- Carries three swinging blades under a robotic mower at 3,000 rpm, in either direction.
- One needed per mower, 20,000 a year.
- Datum: undersides of the blades at z = 0, z up, on the spindle's axis.
- Hub above: flat flange of 38 mm at z = 9, pilot 12 mm across and 2.5 mm long pointing down, three M4 threads 6.5 mm deep on a 28 mm circle at 60, 180 and 300 degrees; button-head screws M4 x 10.
- Blades: 0.6 mm thick, pivots 62.55 mm from the axis at 0, 120 and 240 degrees, tips on a 180 mm circle. Each hangs on a shoulder screw with an M4 thread 6 mm long, whose shoulder seats at z = 1. Each pulls outward with 18 N and is changed often.
- Fixed shield above: 23 mm up at 60 mm radius, 19 mm at 75.
- The disc must stop fast; stones and wet grass.

A light disc brakes quickly, and stones call for toughness. Glass-filled nylon gives both at about 90 g. With a rim speed of 314 × 0.075 = 24 m/s, spinning stresses it by under 1 MPa.

The disc is 150 mm across with a 3.5 mm wall. Its flat field lies at z = 1, just over the blades, and covers their pivots. The centre is raised so that its underside is at 5.5; the heads of the hub's screws then end at 3.3, above the blades. The rim turns up to z = 7 and stiffens the edge.

Blades are changed often, and threads in nylon would wear. Each pivot gets a brass heat-set insert, M4 and 8 mm long, in a 5.6 mm hole with a lead-in. The boss round it is 11.5 mm across, leaving nearly 3 mm of wall, and is closed on top against dirt. A rib 2.2 mm thick ties each boss to the raised centre.

From a sharp inside corner glass-filled nylon cracks far more easily when a stone strikes. The roots of bosses, ribs and rim and the inside bends of the raised centre therefore have a radius of 1 mm. The ribs end level with the top of the raised centre, as a small step there would leave no room for it.

CAD program (build123d, mm):

```python
"""Blade disc."""

import math
from build123d import *

WALL = 3.5  # thickness of the disc
ROOT_R = 1  # inside corners, against cracks from stones
CUT_R = 90
BLADES = 3
BLADE_L = 35
BLADE_W = 18
BLADE_HEEL = 8
BLADE_PIVOT = math.sqrt(CUT_R ** 2 - (BLADE_W / 2) ** 2) - (BLADE_L - BLADE_HEEL)
DISC_R = 75
DISC_Z = 1
HUB_Z = 9
HUB_PILOT = (12, 2.5)
HUB_PCD = 28
INSERT = (5.6, 8)  # hole and length of an M4 heat-set insert of 6.3 over its knurl


def tan(degrees):
    return math.tan(math.radians(degrees))


def polar(r, degrees):
    return r * math.cos(math.radians(degrees)), r * math.sin(math.radians(degrees))


def outline(corners, inset=0.0, z=0.0):
    """A closed wire through corners (x, y) or (x, y, radius), moved inward by inset."""
    spots = [Vector(c[0], c[1], z) for c in corners]
    hand = math.copysign(1, sum(a.cross(b).Z for a, b in zip(spots, spots[1:] + spots[:1])))
    bends = []
    for k, corner in enumerate(corners):
        u, v = (spots[k] - spots[k - 1]).normalized(), (spots[(k + 1) % len(spots)] - spots[k]).normalized()
        tip = spots[k] + Vector(0, 0, hand).cross(u + v) * (inset / (1 + u.dot(v)))
        if len(corner) < 3:
            bends.append((tip, None, tip))
            continue
        r = max(corner[2] - inset * hand * math.copysign(1, u.cross(v).Z), 0.3)
        half = math.acos(u.dot(v)) / 2
        bends.append((tip - u * r * math.tan(half), tip + (v - u).normalized() * r * (1 / math.cos(half) - 1), tip + v * r * math.tan(half)))
    edges = []
    for (start, middle, end), following in zip(bends, bends[1:] + bends[:1]):
        edges += [Edge.make_three_point_arc(start, middle, end)] if middle is not None else []
        edges.append(Edge.make_line(end, following[0]))
    return Wire(edges)


def corners_of(solid, least=30):
    """The edges where two faces meet in a sharp inside corner."""
    sides = {}
    for face in solid.faces():
        for edge in face.edges():
            sides.setdefault(edge, []).append((face.normal_at(edge @ 0.5), edge % 0.5))
    pairs = {edge: pair for edge, pair in sides.items() if len(pair) == 2}
    return ShapeList(edge for edge, ((a, way), (b, _)) in pairs.items() if a.get_angle(b) > least and a.cross(b).dot(way) < 0)


def box(x0, x1, y0, y1, r=0):
    return [(x, y, r) if r else (x, y) for x, y in ((x0, y0), (x1, y0), (x1, y1), (x0, y1))]


def post(x, y, z0, z1, d, draft=0.5, at=Plane.XY):
    """A boss, pin or hole from its root at z0 to its tip at z1, where it is d across."""
    root = Plane(at.from_local_coords((x, y, z0)), x_dir=at.x_dir, z_dir=at.z_dir * math.copysign(1, z1 - z0))
    if not draft:
        return Solid.make_cylinder(d / 2, abs(z1 - z0), root)
    return Solid.make_cone(d / 2 + abs(z1 - z0) * tan(draft), d / 2, abs(z1 - z0), root)


def ring(r, count, start=0.0):
    return [polar(r, start + 360 * k / count) for k in range(count)]


def disc_line(w):
    return [(0, HUB_Z - WALL + w), (22 + 0.4 * w, HUB_Z - WALL + w), (28 + 0.4 * w, DISC_Z + w), (DISC_R - 2 - 0.4 * w, DISC_Z + w)]


with BuildPart() as disc:
    with BuildSketch(Plane.XZ):
        add(Face(outline(disc_line(0) + [(DISC_R, DISC_Z + 2), (DISC_R - 0.1, DISC_Z + 6), (DISC_R - 2.4, DISC_Z + 6)] + disc_line(WALL)[::-1])))
    revolve(axis=Axis.Z)
    with PolarLocations(0, BLADES):
        rib = [outline(box(x, BLADE_PIVOT - 4, -half, half), z=z) for x, half, z in ((25, 1.1, DISC_Z + 2.9), (22, 1, HUB_Z))]  # ends level with the raised centre
        add([post(BLADE_PIVOT, 0, DISC_Z + 1, DISC_Z + INSERT[1] + 3.2, 11.5), Solid.make_loft(rib, ruled=True)])
    fillet(corners_of(disc.part), ROOT_R)  # roots of bosses, ribs and rim, and the inside bends
    with PolarLocations(BLADE_PIVOT, BLADES):
        add([post(0, 0, 0, DISC_Z + INSERT[1] + 1.2, INSERT[0], 0), post(0, 0, 0, DISC_Z + 0.5, INSERT[0], 35)], mode=Mode.SUBTRACT)  # for the M4 inserts, with a lead-in
    add([post(0, 0, 0, HUB_Z + 1, HUB_PILOT[0] + 0.1, 0), *(post(x, y, 0, HUB_Z + 1, 4.5, 0) for x, y in ring(HUB_PCD / 2, 3, 60))], mode=Mode.SUBTRACT)

result = disc.part
```
